Two of these carry the folding handle of a 4.3 kg machine, one each side, so we need 100,000 a year.

Take the centre of the M5 clamping screw, on its seat, as datum. The screw's head is 8.5 mm across. The handle pivots on a 4 mm rivet 34 mm behind the datum and 22.1 mm above it, with its axis crosswise. The handle's flat eye lies on the outer side, its inner face 1.4 mm outboard of the screw's centre. Cooling fins end 6.5 mm inboard of the screw, and another fin stands 8.4 mm in front of it. The seat ends 6 mm behind the screw; past its edge there is free room, also below the seat's level.

Each bracket lifts 21 N at rest. Allow three times that for a jerk. It is in full view and gets handled, indoors. The same piece should serve left and right.

A bent wire does this with no welding and little scrap. The 6 mm mild steel wire (C10C) is flattened at both ends to 2.4 x 11.8 mm, which keeps the wire's section area. One flat lies on the seat and takes the M5 screw through a 5.5 mm hole. The other stands upright, square to the first, with a 4.2 mm rivet hole. Both are centred on the wire, so one piece fits either side. The round wire thus reaches 1.8 mm below the seat, but only behind the seat's edge: the flat runs 7 mm back from the screw before it thickens.

The wire rises at 60 degrees with a 12 mm bend radius, twice its diameter. The bend stays clear of the flattened ends and their tapers.

The worst bending is at the edge of the screw's head. A jerk of 63 N acts 29.7 mm away on a section modulus of 11.3 mm³, which gives about 166 MPa. Drawn mild steel wire carries that. Nickel plating suits a piece that is seen and touched. Sharp square corners in 2.4 mm steel would scratch a hand, though, so the flats' corners are rounded to 3 mm in cropping, and the pieces are tumbled before plating to break the edges.

CAD program (FreeCAD, mm):

```python
"""Bracket. Origin in the bolt's hole at the flat's mid-thickness, 1.2 above the seat; y points back, z up."""

from math import cos, radians, sin, tan
import FreeCAD as App
import Part
from FreeCAD import Vector

WIRE, BEND_R, BRACKET_ANGLE, BRACKET_FOOT, BRACKET_RUN, BRACKET_RISE = 6, 12, 60, 13, 21, 23.2
FLAT_T = 0.4 * WIRE
FLAT_W = 1.96 * WIRE
FLAT_RUN = 1.2 * WIRE
EYE_FLAT = 15
EYE_IN = 6
RIVET_HOLE = 4.2
CORNER_R = 3  # cropped round; tumbling before plating breaks the edges


def slope(angle):
    return tan(radians(angle))


def polar(r, angle):
    return r * cos(radians(angle)), r * sin(radians(angle))


def flattened(plane, length, hole_d):
    """A rod's hammered end along the plane's z, thin along its x, with rounded corners and a hole."""
    x, y = FLAT_T / 2, FLAT_W / 2
    part = Part.makeBox(FLAT_T, FLAT_W, length, Vector(-x, -y, 0))
    corners = [e for e in part.Edges if e.BoundBox.ZMax < 0.01 and e.BoundBox.YLength < 0.01]
    part = part.makeFillet(CORNER_R, corners)
    rect = Part.makePolygon([
        Vector(-x, -y, length),
        Vector(x, -y, length),
        Vector(x, y, length),
        Vector(-x, y, length),
        Vector(-x, -y, length),
    ])
    circle = Part.Wire(Part.makeCircle(WIRE / 2, Vector(0, 0, length + FLAT_RUN)))
    neck = Part.makeLoft([rect, circle], True)
    hole = Part.makeCylinder(hole_d / 2, 2 * WIRE, Vector(-WIRE, 0, EYE_IN), Vector(1, 0, 0))
    part = part.fuse(neck).cut(hole).removeSplitter()
    part.Placement = plane
    return part


RISE = Vector(0, *polar(1, BRACKET_ANGLE))
KNEE = Vector(0, BRACKET_RUN - EYE_IN + BEND_R * slope(BRACKET_ANGLE / 2), 0)
BRACKET_END = KNEE + RISE * (BEND_R * slope(BRACKET_ANGLE / 2) + BRACKET_RISE)


def on_bend(angle):
    return Vector(0, BRACKET_RUN - EYE_IN + BEND_R * sin(radians(angle)), BEND_R * (1 - cos(radians(angle))))


rod_start = Vector(0, BRACKET_FOOT + FLAT_RUN - EYE_IN, 0)
rod_end = on_bend(BRACKET_ANGLE) + RISE * (BRACKET_RISE - EYE_FLAT - FLAT_RUN)
path = Part.Wire([
    Part.LineSegment(rod_start, on_bend(0)).toShape(),
    Part.Arc(on_bend(0), on_bend(BRACKET_ANGLE / 2), on_bend(BRACKET_ANGLE)).toShape(),
    Part.LineSegment(on_bend(BRACKET_ANGLE), rod_end).toShape(),
])
profile = Part.Wire(Part.makeCircle(WIRE / 2, rod_start, Vector(0, 1, 0)))
rod = path.makePipeShell([profile], True, False)

foot_plane = App.Placement(
    Vector(0, -EYE_IN, 0),
    App.Rotation(Vector(0, 0, 1), Vector(1, 0, 0), Vector(0, 1, 0)),
)
eye_plane = App.Placement(
    BRACKET_END,
    App.Rotation(Vector(1, 0, 0), Vector(1, 0, 0).cross(RISE), RISE * -1),
)
foot = flattened(foot_plane, BRACKET_FOOT, 5.5)
eye = flattened(eye_plane, EYE_FLAT, RIVET_HOLE)

result = rod.fuse(foot).fuse(eye).removeSplitter()
Part.show(result)
```
